This plate passes a motor's rocking, at most 4 Nm, to half-round tissue baskets that stand on it, while the valve disc around it stays still. Taking the chamber's axis and floor as datum, it lies in a recess of the disc, 55 mm across with its bottom at 19.5 mm, and the disc's top is at 22 mm; the baskets reach out over the disc and must not rub on it. Below is the 16 mm head of the drive shaft, at 20 mm, with two M3 threads at x = ±3.6 mm; above, four prongs with 5 mm pegs belong at x = ±6, y = ±20 mm. Everything is immersed in formalin, alcohol, xylene or wax at up to 65 °C, as little liquid as possible may stay behind, and the yearly need is 600.

The plate must fill its recess and still lift the baskets clear of the disc. At 54 mm across and 3 mm thick it has 0.5 mm of room all round, and its top is at 23 mm, 1 mm above the disc. A 2 mm plate would end level with the disc, and the baskets would rub. The 0.5 mm gap beneath, around the shaft's head, holds only π x (27.5² - 8²) x 0.5 = 1.1 ml.

It is laser-cut from stainless 316, which resists the liquids and lets the prongs be welded in. Their four 5 mm holes are reamed, so the prongs stand where the baskets expect them. If they share the load, each takes 4,000 / (4 x 20.9) = 48 N.

The two screw holes are countersunk, because the basket floors lie over the heads. The cones are 6.8 mm wide at 7.2 mm spacing, so 0.4 mm remains between them. Each M3 screw bears 4,000 / 7.2 = 556 N, or 110 MPa in its 5.03 mm² stress area.

The part in CadQuery (millimetres):

```python
"""Agitator. z = 0 is its underside, 20 mm above the chamber's floor; the chamber's axis is Z."""

import cadquery as cq

AGITATOR_D = 54
AGITATOR_T = 3
AGITATOR_SCREWS, PRONGS = [(-3.6, 0), (3.6, 0)], [(x, y) for x in (-6, 6) for y in (-20, 20)]
PRONG_PEG = 5

result = (
    cq.Workplane("XY")
    .circle(AGITATOR_D / 2)
    .extrude(AGITATOR_T)
    .faces(">Z")
    .workplane()
    .pushPoints(PRONGS)
    .hole(PRONG_PEG)
    .faces(">Z")
    .workplane()
    .pushPoints(AGITATOR_SCREWS)
    .cskHole(3.4, 6.8, 90)
)
```
